Design the core of a dry slip clutch that protects the gears of a prosthetic hand. It sits on the shaft, and everything else stacks on it. Z is 0 at its back.

- Shaft: 4.97 mm with one flat 2 mm from the axis, available over 10 mm.
- Driven web: 1.3 mm thick, 7 mm bore, turning on this part at z 1.5 to 2.8, with a 14 mm lining of 0.5 mm bonded on each side.
- Pressure plate, 1 mm, from z 3.3: it must turn with this part yet slide along it.
- Three disc springs, 14 x 7.2 mm, from z 4.3 to 7.03, then a nut 2.8 mm high, M7 x 0.5.
- Clamping force 690 N; slip at up to 2.4 N m, breakaway at 2.9 N m.
- Room: 14.5 mm bore all round.
- Needed: 1,200 a year.

The hub is a flange with a sleeve. The flange, 14 mm across and 1 mm thick, backs the first lining; the 6.96 mm sleeve carries the web, plate, springs and nut, and ends at z 10.

Only about 1 mm of wall is left between shaft and sleeve, so I take quenched and tempered 42CrMo4. The section at the thread's root is about 13 mm², and 690 N gives 53 MPa there.

The plate is keyed by a flat, 3 mm from the axis. I put it on the same side as the flat in the bore, 2 mm from the axis. That keeps the wall at 1 mm there, the same as all round. The flat begins at z 2.8, where the web ends, so the web still runs on a full round.

The blank is turned and threaded, the D-shaped bore broached and the outer flat milled.

The model, in build123d:

```python
"""Clutch hub."""

from build123d import *

CLUTCH_D = 14
CLUTCH_FLANGE_T = 1
CLUTCH_L = 10
CLUTCH_BORE = (5, 2)
CLUTCH_SLEEVE = (7, 3)
LINING_T = 0.5
CLUTCH_WEB = 1.3
WEB_Z = CLUTCH_FLANGE_T + LINING_T
KEYED_Z = WEB_Z + CLUTCH_WEB + LINING_T
RUNNING = 0.04
MIN_Z = (Align.CENTER, Align.CENTER, Align.MIN)


def polygon(*corners):
    """A face through corners (x, y), or (x, y, radius) for a rounded one; it looks up whichever way round they go."""
    wire = Wire.make_polygon([corner[:2] for corner in corners])
    face = Face(wire)
    for x, y, radius in (corner for corner in corners if len(corner) == 3):
        face = face.fillet_2d(radius, [face.vertices().sort_by_distance((x, y, 0))[0]])
    return face if face.normal_at().Z > 0 else -face


def turned(*section):
    """Revolves a section of (radius, z) corners about Z."""
    return revolve(Plane.XZ * polygon(*section), Axis.Z)


def d_section(diameter, flat):
    """A round section with one flat on its -X side."""
    with BuildSketch(mode=Mode.PRIVATE) as section:
        Circle(diameter / 2)
        with Locations((-flat - diameter / 2, 0)):
            Rectangle(diameter, diameter, mode=Mode.SUBTRACT)
    return section.sketch


def clutch_hub_blank():
    r, sleeve = CLUTCH_D / 2, (CLUTCH_SLEEVE[0] - RUNNING) / 2
    with BuildPart() as blank:
        turned((0, 0), (r - 0.2, 0), (r, 0.2), (r, CLUTCH_FLANGE_T), (sleeve, CLUTCH_FLANGE_T), (sleeve, CLUTCH_L - 0.3), (sleeve - 0.3, CLUTCH_L), (0, CLUTCH_L))
    return blank.part


blank = clutch_hub_blank()
with BuildPart() as hub:
    add(blank)
    extrude(d_section(*CLUTCH_BORE), CLUTCH_L, mode=Mode.SUBTRACT)
    with Locations((-CLUTCH_SLEEVE[1] - 2, 0, KEYED_Z - LINING_T)):
        Box(4, 8, CLUTCH_L, align=MIN_Z, mode=Mode.SUBTRACT)

result = hub.part
```
